The lower right side of a site robot needs a removable cover that closes the battery space and holds the charging inlet, 75 a year. Measured from the floor and the middle of that side, two steel posts offer flat faces from 155 mm outward, with M4 threads at ±170 mm, 170 and 345 mm up; neighbouring panels begin at ±185.5 mm and at 385 mm up, and their lower edge is at 130 mm, while the battery space between the posts reaches down to 90 mm. That space ends at 260 mm up; from 270 mm the cover shuts the foot of the electrical bay, which must stay dry. The inlet has an M44 barrel and a 56 mm flange, sits 20 mm off the middle and 312 mm up, and is pushed with up to 50 N in a place full of dust and splashes.

A flat sheet is enough, because the posts already give it two firm edges. It is laser cut from 2 mm 5052 and powder coated, with no folds to set up.

The outline leaves a 1 mm seam to each neighbour. Its lower edge drops to 90 mm across the battery space and slopes up to 130 mm at both ends, where it meets the panels beside it. The posts back the side seams, but the sheet alone would leave the top seam an open slit 1 mm high and 310 mm long, through which splashes would reach the electrical bay. So once the panel is coated, it gets a self-adhesive strip of 2 mm EPDM rubber, 306 x 20 mm, behind its top edge, set to stand 10 mm above that edge and so lap 9 mm behind the panel above. That length fills the bay between its 2 mm side walls, which line the posts. The upper 10 mm keeps its backing, so that it doesn't stick to the panel above; I chose a backing of plastic film, since paper would soak up the splashes. The strip is bought and cut to length, so the program draws the sheet alone.

With 310 mm between the posts, pushing in the plug with 50 N stresses the section through the inlet hole to about 23 MPa. The sheet gives by a few millimetres and springs back, which I accept for a light cover. The inlet's 44.3 mm hole is plain, since the inlet has its own nut. Four M4 screws in plain holes hold the panel, so it comes off from outside with one key: foot outward first, then down, to draw the strip from behind the panel above.

CAD program (CadQuery, mm):

```python
"""Charge panel."""

import cadquery as cq

SKIN = 2
SKIRT_CORNER = 130
SEAM_Z = 385
SEAM = 1
SIDE_SEAM_Y = 185
SIDE_SCREW_Z = (170, 345, 560, 930)
INLET_AT = (20, 312)
INLET_D = 44
SIDE_POST = 60
TUNNEL_Z = 90
CLEARANCE = {3: 3.4, 4: 4.5, 5: 5.5, 6: 6.6, 8: 9, 10: 11}

INNER_SCREW_Y = SIDE_SEAM_Y - SIDE_POST / 4
CHARGE_PANEL_HOLES = [(s * INNER_SCREW_Y, z) for z in SIDE_SCREW_Z[:2] for s in (-1, 1)]

half = SIDE_SEAM_Y - SEAM / 2
lower_side = [
    (-half, SKIRT_CORNER),
    (SIDE_POST / 2 - half, TUNNEL_Z),
    (half - SIDE_POST / 2, TUNNEL_Z),
    (half, SKIRT_CORNER),
    (half, SEAM_Z - SEAM),
    (-half, SEAM_Z - SEAM),
]

# The EPDM strip, 306 x 20 x 2, that is stuck behind the top edge after coating is left out
panel = (
    cq.Workplane("XY")
    .polyline(lower_side)
    .close()
    .pushPoints(CHARGE_PANEL_HOLES)
    .circle(CLEARANCE[4] / 2)
    .pushPoints([INLET_AT])
    .circle((INLET_D + 0.3) / 2)
    .extrude(SKIN)
)

result = panel
```
